A round lamp of 130 g and 24 mm thickness stands on a robot's head, and this piece joins it to a flat on the crown about 84 mm across, in full view of guests. From the middle of that flat, the 3 mm crown has holes for M3 screws 28 mm ahead and 28 mm behind, and a 9 mm cable hole 14 mm to the right, seen from the front, and 24 mm behind; the lamp stands over the middle with a 1/4-20 thread, 6 mm deep, facing down, for a 7.9 mm screw with a 1 mm washer, and is fitted first, so the M3 screws must be reached past it. The head nods 20 degrees each way indoors; 200 are needed a year.

It is a round, visible piece with almost no load, and 200 a year don't pay for a mould. I turn it from a slice of ABS rod, mill the holes and paint it gloss white.

At 84 mm diameter it covers the crown's flat. It is 16 mm high, with the upper part tapered and its edge rounded. From below, a 16 mm recess hides the lamp's screw and washer and leaves a 2.5 mm floor. The screw then enters the lamp by 7.9 - 1 - 2.5 = 4.4 mm and can't bottom in the 6 mm thread.

The two M3 screws stand 28 mm from the middle, and the lamp reaches only 12 mm, so a driver passes straight down beside it. Their heads sit in 7 mm bores, 7 mm above the crown. A 9 mm hole continues the cable hole in the head.

CAD program (build123d, mm):

```python
"""Lamp foot. It stands on the crown at z = 0; x points right as seen from the front, and y to the back."""

from build123d import *

FOOT_D = 84
FOOT_H = 16
FOOT_RIM = 6
FOOT_TAPER = 3
FOOT_EDGE = 5
FOOT_SCREWS, FOOT_SEAT, FOOT_RECESS, LAMP_CABLE, LAMP_HOLE = [(0, 28), (0, -28)], 7, 16, (14, 24), 9
YOKE_T = 2.5
CUT = Mode.SUBTRACT


def barrel(d, z0, z1, at=((0, 0),), mode=Mode.ADD, on=Plane.XY):
    """Cylinders from z0 to z1 over points of a plane: bosses, or holes."""
    with Locations(*[on.location * Pos(x, y, (z0 + z1) / 2) for x, y in at]):
        Cylinder(d / 2, abs(z1 - z0), mode=mode)


def outline(points, r=0):
    """A flat face through points; r rounds the corners that have no radius of their own as a third number."""
    face = Face(Wire.make_polygon([p[:2] for p in points]))
    for x, y, *own in points:
        if radius := (own[0] if own else r):
            face = face.fillet_2d(radius, [face.vertices().sort_by_distance((x, y, 0))[0]])
    return face


def turned(points, mode=Mode.ADD, r=0):
    """A body of revolution about z, from points (radius, z)."""
    revolve(Plane.XZ * outline(points, r), Axis.Z, mode=mode)


r = FOOT_D / 2
with BuildPart() as part:
    turned([(0, 0), (r, 0), (r, FOOT_RIM), (r - FOOT_TAPER, FOOT_H, FOOT_EDGE), (0, FOOT_H)])
    # seats of the lamp's 1/4-20 screw and of its own two, and the cable's hole
    barrel(6.6, 0, FOOT_H, mode=CUT)
    barrel(FOOT_RECESS, 0, FOOT_H - YOKE_T, mode=CUT)
    barrel(3.4, 0, FOOT_H, FOOT_SCREWS, CUT)
    barrel(7, FOOT_SEAT, FOOT_H, FOOT_SCREWS, CUT)
    barrel(LAMP_HOLE, 0, FOOT_H, [LAMP_CABLE], CUT)

result = part.part
```
